- Two of these, face to face, form the turning inner track of a four-point ball bearing in an indexing table.
- Datum: the plane of the ball centres. 6 mm balls run on a 154 mm circle and touch each race at 35°.
- The lower race sits on a Ø143.04 pilot, against a shoulder 5 mm below the datum.
- The upper one sits on a Ø142.98 pilot under a ring nut, whose face starts 5 mm above the datum. Turning the nut must take out up to 0.15 mm of play.
- Grease arrives in a groove in the pilot at the datum and has to reach the balls.
- The cage outside has a bore of Ø153.
- Static loads on the pair: 4 kN down, 6 kN sideways, 300 Nm tilting.
- 400 races a year.

I make both halves to one drawing and turn the upper one over. The bore is 143 mm: on the lower pilot that is a press of 0.04 mm, and on the upper a slide with 0.02 mm, so the nut can move that race.

Each race is 4.9 mm high. Between shoulder and nut there are 10 mm, so a gap of 0.2 mm stays between the halves. It is the room for taking out play, and the grease passes through it to the balls.

The track is a single arc of 3.12 mm radius, 0.52 of the ball, with its centre shifted so that the ball touches at 35°. At the split the arc leaves about 2.5 mm of wall over the bore. The outside is Ø152, 0.5 mm inside the cage.

100Cr6 is turned, hardened and then ground, as such a thin ring distorts in hardening. The chamfer at the back of the bore is 0.5 mm.

CAD program (FreeCAD, mm):

```python
"""Inner race, as the lower one lies: its back is at z = 0, and the datum, the plane of the ball centres, at z = 5.

HEIGHT, PLATE_Z, RACE_Z and BALL_Z count from the foot of the indexing table.
"""

import math
import FreeCAD as App
import Part
from FreeCAD import Vector

EDGE = 0.5
SMALL_EDGE = 0.25
HEIGHT = 62
PLATE_H, SHOULDER_H, PILOT_D = 20, 3, 143
PLATE_Z = HEIGHT - PLATE_H
BALL_D = 6
BALL_CIRCLE_D = 154
BALL_Z = 50
GROOVE_R, CONTACT_ANGLE, LAND_GAP = 0.52 * BALL_D, 35, 2
RACE_SPLIT = 0.2  # room to take up the play
RACE_Z = PLATE_Z + SHOULDER_H
RACE_H = BALL_Z - RACE_SPLIT / 2 - RACE_Z
RACE_D = BALL_CIRCLE_D - LAND_GAP


def polar(radius, angle):
    return radius * math.cos(math.radians(angle)), radius * math.sin(math.radians(angle))


ARC_SHIFT_R, ARC_SHIFT_Z = polar(GROOVE_R - BALL_D / 2, CONTACT_ANGLE)  # from a ball's centre to that of a raceway's arc


def rims(shape, diameter, z):
    """The circular edges of that diameter at that height."""
    return [e for e in shape.Edges if isinstance(e.Curve, Part.Circle) and abs(2 * e.Curve.Radius - diameter) < 1e-4 and abs(e.Curve.Center.z - z) < 1e-4]


# One half of the split inner ring; the upper one lies face down
race = Part.makeCylinder(RACE_D / 2, RACE_H)
race = race.cut(Part.makeCylinder(PILOT_D / 2, RACE_H + 2, Vector(0, 0, -1)))
race = race.makeChamfer(EDGE, rims(race, PILOT_D, 0))
race = race.makeChamfer(SMALL_EDGE, rims(race, PILOT_D, RACE_H))
groove = Part.makeTorus(BALL_CIRCLE_D / 2 + ARC_SHIFT_R, GROOVE_R, Vector(0, 0, BALL_Z - RACE_Z + ARC_SHIFT_Z))
race = race.cut(groove)

result = race
Part.show(result)
```
